Upward overrun of a lifting ram ends on one rubber buffer, 40 in diameter with an M8 stud 12 long, pointing down. You design what holds it. It sits on the face of a 15 mm steel tower plate. Measure x sideways from the buffer's axis: rack teeth pass at -27 and a guide block stands at +24. Measure y from the tower's face: switch plates on the ram pass at 46.5. A lug on the ram, reaching from 6.5 to 51.5, comes up against the buffer, whose axis is 22.5 from the face. With the drive pushing at its peak, less the ram's weight, the buffer presses up with 10 kN. Yearly quantity: 80.

There is a lane 51 mm wide and 46.5 mm deep, and a 40 mm buffer to back fully. A solid block of S235 bar fills it simply: 40 wide, 45 deep and 40 high. It leaves 7 mm to the rack, 4 mm to the guide block and 1.5 mm to the passing switch plates. That last gap is small, so the block must be welded square.

The force acts 22.5 mm from the tower, which gives 225 N m at the root. Over a 40 x 40 face that is 21 MPa, so no rib is needed.

The block is sawn to length and tapped M8 right through on the buffer's axis.

The part in CadQuery (millimetres):

```python
"""Stop block. The buffer's axis is x = y = 0 and the buffer hangs from z = 0; the tower's face is at y = 22.5, and the brief's y runs from there toward -y."""

import cadquery as cq

BUFFERS = {"Travel": (60, 60, 10), "Lift": (60, 60, 10), "Ram": (40, 40, 8), "Table": (30, 20, 8)}
STOP_BLOCK = (40, 40, 45)


def make_stop_block():
    w, high, deep = STOP_BLOCK
    return (
        cq.Workplane("XY")
        .rect(w, deep)
        .circle(BUFFERS["Ram"][2] / 2)
        .extrude(high)
    )


result = make_stop_block()
```
